This is the rotating platform of a robot's pan-tilt camera. It carries the camera yoke and the pan servo.

Datum: pan axis, top face z = 0, mm.
- Bearings: two, 17 × 26 × 5, on a fixed spindle between a shoulder at z = −13 and a circlip at z = 0.
- Fixed gear round the spindle: 36 bore, z = −15 to −9.
- Housing below: rim at z = −6, well of 60 radius.
- Servo: body 35 × 15 with corners of 1.5 radius, centred (0, 45), passing down through the platform; M3 ear screws at (±21.3, 45).
- Yoke: M3 screws at (±28, ±24), two 3.7 pegs at (±31, 0); foot within 68.5 radius.
- Sweep limit: 90 radius.
- Load: 33 N sideways, 78 above the top, when the robot drops off a step.
- Outdoors.
- 20 a year.

The step load acts 84.5 mm above the middle of the bearing pair and tips the platform with 33 × 0.0845 = 2.8 N m, so the two bearings need true, aligned seats. I turn disc and hub as one piece of 6061-T6.

The hub is 13 mm long with a seat at each end. A 3 mm land between them sets the bearings 8 mm apart, centre to centre. Its outside is 32 mm, so it dips into the gear's 36 mm bore with 2 mm clear, which keeps the turret low.

The disc has a 69 mm radius. It carries the whole yoke foot and overlaps the well below by 9 mm, which sheds rain. At 5 mm thick it passes 1 mm over the housing's rim and gives the M3 threads ten turns.

A milled window of 37 × 17 mm, with corners of 3.5 mm radius, leaves the servo body 1 mm along its sides and 0.6 mm at its rounded corners. Two 4 mm holes take the yoke's pegs, so the yoke is centred before its four screws go in.

The model, in CadQuery:

```python
"""Turntable."""

import math
import cadquery as cq

SIDES = (-1, 1)
LEAD_IN = 0.5
BEARINGS = {6001: (12, 28, 8, 17.1), 6004: (20, 42, 12, 27), 6803: (17, 26, 5, 19.9), 6804: (20, 32, 7, 23.8),
            6902: (15, 28, 7, 19.2)}  # bore, outside, width, inner ring
PRESS_FIT = 0.01  # M7: comes off the seat of an outer ring
SERVO_MID = -9.5
SERVO_HOLES = (SERVO_MID - 21.3, SERVO_MID + 21.3)
GEAR_MODULE = 1
GEAR_TEETH = 69
PINION_TEETH = 23
GEAR_CENTRES = GEAR_MODULE * (GEAR_TEETH + PINION_TEETH) / 2
PINION_ANGLE = math.degrees(math.acos(-SERVO_MID / GEAR_CENTRES))
PAN_SERVO_Y = GEAR_CENTRES * math.sin(math.radians(PINION_ANGLE))
TABLE_R, TABLE_T, TABLE_HUB_D, TABLE_H = 69, 5, 32, 13
TABLE_WINDOW, TABLE_WINDOW_R = (37, 17), 3.5  # for the pan servo
YOKE_SCREWS = (56, 48)
YOKE_PEGS = [(-31, 0), (31, 0)]
YOKE_PEG_D = 4


def corners(length, width):
    return [(x * length / 2, y * width / 2) for x in SIDES for y in SIDES]


def drill(points, diameter, depth):
    """Holes down from the top face, to be cut from the piece."""
    return cq.Workplane("XY").pushPoints(points).circle(diameter / 2).extrude(-depth)


def turntable_section():
    """The (radius, height) outline of the turntable."""
    seat, width, c = (BEARINGS[6803][1] - PRESS_FIT) / 2, BEARINGS[6803][2], LEAD_IN
    return [(seat + c, -TABLE_H), (TABLE_HUB_D / 2, -TABLE_H), (TABLE_HUB_D / 2, -TABLE_T), (TABLE_R, -TABLE_T), (TABLE_R, -c), (TABLE_R - c, 0), (seat + c, 0), (seat, -c),
            (seat, -width), (seat - 1.2, -width), (seat - 1.2, width - TABLE_H), (seat, width - TABLE_H), (seat, c - TABLE_H)]


TABLE_TAPPED = corners(*YOKE_SCREWS) + [(x - SERVO_MID, PAN_SERVO_Y) for x in SERVO_HOLES]

window = (
    cq.Workplane("XY", origin=(0, PAN_SERVO_Y, 0))
    .rect(*TABLE_WINDOW)
    .extrude(-TABLE_T)
    .edges("|Z")
    .fillet(TABLE_WINDOW_R)
)

result = (
    cq.Workplane("XZ")
    .polyline(turntable_section())
    .close()
    .revolve(360, (0, 0, 0), (0, 1, 0))
    .cut(window)
    .cut(drill(TABLE_TAPPED, 3, TABLE_T))
    .cut(drill(YOKE_PEGS, YOKE_PEG_D, TABLE_T))
)
```
